The robot's front shell is a thin formed skin that needs a stiff inner edge at its top. Design that edge. Distances are in mm: "in" from the body's outline, "back" from the nose. The outline is 696 wide with 175 corners.

- Shell: inner face about 3 in; it shrinks a little in the cold. It ends 518 back.
- Supports: crosspieces 40 wide, 4 below the shell's top edge, with M5 threads 283 either side of the middle, 284 and 478 back. Your top face ends level with the shell.
- Eight shell cleats come up from below, each with two 4.2 tapping screws 50 apart and 39 in. Their middles: 110 either side at the nose; 219, 346 and 474 back along each side.
- Belt corners: one tapping screw each, 315 either side, 145 back.
- Trims are bonded on top, 13 to 29 in.
- Sheet liners end below it, 51 in.

About 40 N acts at the nose on bumps. Fitters handle it bare. Ten a year.

The neighbours leave exactly 4 mm of height, so this is a flat U cut by laser from 4 mm 5052-H32 sheet. In one piece it holds the shell's whole curve true.

Its outer edge keeps 0.6 mm off the shell's inner face, so that the skin can shrink without being stretched over it. The inner edge lies 56 mm in, which covers the liners by 5 mm and makes a ledge about 52 mm wide. That is enough for the trims' feet and the row of cleat screws side by side.

The M5 screws lie further in than the ledge, so four tabs, 36 mm wide, reach in to them.

Ahead of the front support the two legs carry 40 N over about 260 mm, which gives some 38 MPa. Alone they would sag visibly; the shell's wall stiffens them once it is fixed.

Laser cutting leaves sharp edges, which could cut the fitters' bare hands, so the whole outline has a 0.4 mm chamfer on both faces. At ten a year it is run round with a hand tool.

The model, in build123d:

```python
"""Front rim. x = 0 is the body's middle; the nose lies at y = -604, and +y runs back from it; the underside is z = 0."""

import math
from dataclasses import dataclass
from build123d import *

CLEAR = {3: 3.4, 4: 4.5, 5: 5.5, 6: 6.6, 8: 9, 10: 11, 12: 13.5}
SUNK_HEAD = {3: 6.72, 4: 8.96, 5: 11.2, 3.4: 6.9, 4.5: 9.2, 5.5: 11.4}  # ISO 10642 heads, and the countersinks of their clearance holes
DRILL_POINT = 0.3  # height of a drill's cone for each millimetre of its diameter
EDGE_BREAK = 0.4  # chamfer on the cut edges that a hand meets
ARM_Y = -15
HALF_W, NOSE, TAIL, CORNER = 348, -604, 546, 175
SHELL_TOP = 345
SHELL_LOW = 128
SHELL_SEAM = -85
SHELL_WALL = 3
SHUT = 0.6
TUCK = ((355, -0.6), (SHELL_TOP, 0), (290, 3.5), (230, 14), (195, 28), (160, 54), (SHELL_LOW, 96), (120, 111))  # height, and how far the shell is drawn in there
RIM_T, RIM_W, RIM_GAP, RIM_SCREW_X, RIM_TAB = 4, 56, 0.6, 283, (11, 18)  # the gap lets a shell shrink; a tab at each screw: how far past it, half width
CLEAT_IN = 47
CLEAT_SCREWS = [(-25, 39), (25, 39)]
CLEAT_X, CLEAT_Y = 110, {True: (-385, -258, -130), False: (-40, 144, 328)}  # at the ends, and along the sides of the front and the rear shell
CORNER_SCREWS = ((145, 12), (137, 45), (145, 78))
WHEELBASE = 640
AXLE_Y = WHEELBASE / 2
TUBE = 30
TOWER = 76
CARRIER_W = 40
CARRIER_TOP = SHELL_TOP - RIM_T
CARRIER_Y = (-AXLE_Y, ARM_Y - TOWER - TUBE / 2 - CARRIER_W / 2, ARM_Y + TOWER + TUBE / 2 + CARRIER_W / 2, AXLE_Y)


def flat(points, at=Plane.XY):
    """A sketch through (u, v) points; a third number rounds that corner."""
    face = Face(Wire.make_polygon([p[:2] for p in points]))
    for u, v, radius in (p for p in points if len(p) > 2):
        face = face.fillet_2d(radius, [face.vertices().sort_by_distance((u, v, 0))[0]])
    return face.moved(at.location)


def oblong(u0, u1, v0, v1, radius=0):
    return [(u, v, radius) if radius else (u, v) for u, v in ((u0, v0), (u1, v0), (u1, v1), (u0, v1))]


def polar(radius, angle):
    return radius * math.cos(math.radians(angle)), radius * math.sin(math.radians(angle))


def top(z):
    return Plane.XY.offset(z)


def drill(*patterns):
    for h in patterns:
        r, core = h.d / 2, h.core / 2
        profile = [(0, 0), (r, 0), (r, -h.depth), (0, -h.depth)]
        if h.kind in ("blind", "dowel"):
            profile[3:] = [(core, -h.depth), (core, -h.drilled), (0, -h.drilled - h.core * DRILL_POINT)]
        if h.kind == "sunk":
            profile[:2] = [(0, 1), (SUNK_HEAD[h.d] / 2 + 1, 1), (r, r - SUNK_HEAD[h.d] / 2)]
        bit = Solid.revolve(flat(profile, Plane.XZ), 360, Axis.Z)
        add([bit.moved(place) for place in h.places()], mode=Mode.SUBTRACT)


@dataclass
class Plate:
    """A flat piece on z = 0. cuts: round holes (u, v, d); windows: outlines; holes: those drilled after cutting."""
    thickness: float
    outline: list
    cuts: list = ()
    windows: list = ()
    holes: list = ()

    def sketch(self):
        with BuildSketch() as blank:
            add(flat(self.outline) if isinstance(self.outline, list) else self.outline)
            for u, v, d in self.cuts:
                with Locations((u, v)):
                    Circle(d / 2, mode=Mode.SUBTRACT)
            for window in self.windows:
                add(flat(window), mode=Mode.SUBTRACT)
        return blank.sketch.face()


def sized(spots, d):
    return [(u, v, d) for u, v in spots]


def plan(inset, z=0):
    """The body's outline seen from above, drawn in by inset."""
    return flat(oblong(inset - HALF_W, HALF_W - inset, NOSE + inset, TAIL - inset, CORNER - inset), top(z))


def tuck(wall=0, count=14):
    """(inset, z) down the shell's outside, or wall further in."""
    line = Edge.make_spline([Vector(inset, z) for z, inset in TUCK])
    return [tuple(line.position_at(k / (count - 1)) + line.tangent_at(k / (count - 1)).rotate(Axis.Z, 90) * wall)[:2] for k in range(count)]


def inset_at(z, wall=0):
    points = tuck(wall, 120)
    return next(a + (b - a) * (z - u) / (v - u) for (a, u), (b, v) in zip(points, points[1:]) if v <= z)


def half_span(front):
    return (NOSE - 20, SHELL_SEAM - SHUT) if front else (SHELL_SEAM + SHUT, TAIL + 20)


def rim_screws(front):
    return [(x, y) for y in (CARRIER_Y[:2] if front else CARRIER_Y[2:]) for x in (-RIM_SCREW_X, RIM_SCREW_X)]


def deck_screws(front):
    """The belt corners' screws, which are driven from below."""
    u, v = polar(*CORNER_SCREWS[0 if front else 1])
    return [(side * (HALF_W - CORNER + u), NOSE + CORNER - v if front else TAIL - CORNER + v) for side in (-1, 1)]


def cleat_places(front):
    """On the body's outline with +y inward: two at the end, then three on each side."""
    end = Pos(0, NOSE) if front else Pos(0, TAIL) * Rot(0, 0, 180)
    return [end * Pos(x, 0) for x in (-CLEAT_X, CLEAT_X)] + [Pos(side * HALF_W, y) * Rot(0, 0, 90 * side) for side in (-1, 1) for y in CLEAT_Y[front]]


def cleat_screws(places):
    return [tuple((place * Pos(*spot)).position)[:2] for place in places for spot in CLEAT_SCREWS]


def rim_shape(front):
    """The ledge inside a shell's top edge. Its tabs are screwed to the frame, and the shell's cleats to it."""
    past, half = RIM_TAB
    with BuildSketch() as ledge:
        add(plan(inset_at(CARRIER_TOP, SHELL_WALL) + RIM_GAP))
        add(plan(RIM_W), mode=Mode.SUBTRACT)
        for x, y in rim_screws(front):
            add(flat(oblong(*sorted((x - math.copysign(past, x), math.copysign(HALF_W - CLEAT_IN, x))), y - half, y + half, 6)))
        add(flat(oblong(-400, 400, *half_span(front))), mode=Mode.INTERSECT)
    return Plate(RIM_T, ledge.sketch.face(), sized(rim_screws(front), CLEAR[5]) + sized(deck_screws(front) + cleat_screws(cleat_places(front)), 4.8))


shape = rim_shape(True)

with BuildPart() as part:
    extrude(shape.sketch(), shape.thickness, dir=(0, 0, 1))
    faces = part.faces().sort_by(Axis.Z)
    chamfer([e for face in (faces[0], faces[-1]) for e in face.outer_wire().edges()], EDGE_BREAK)  # round the outline, below and above
    drill(*shape.holes)

result = part.part
```
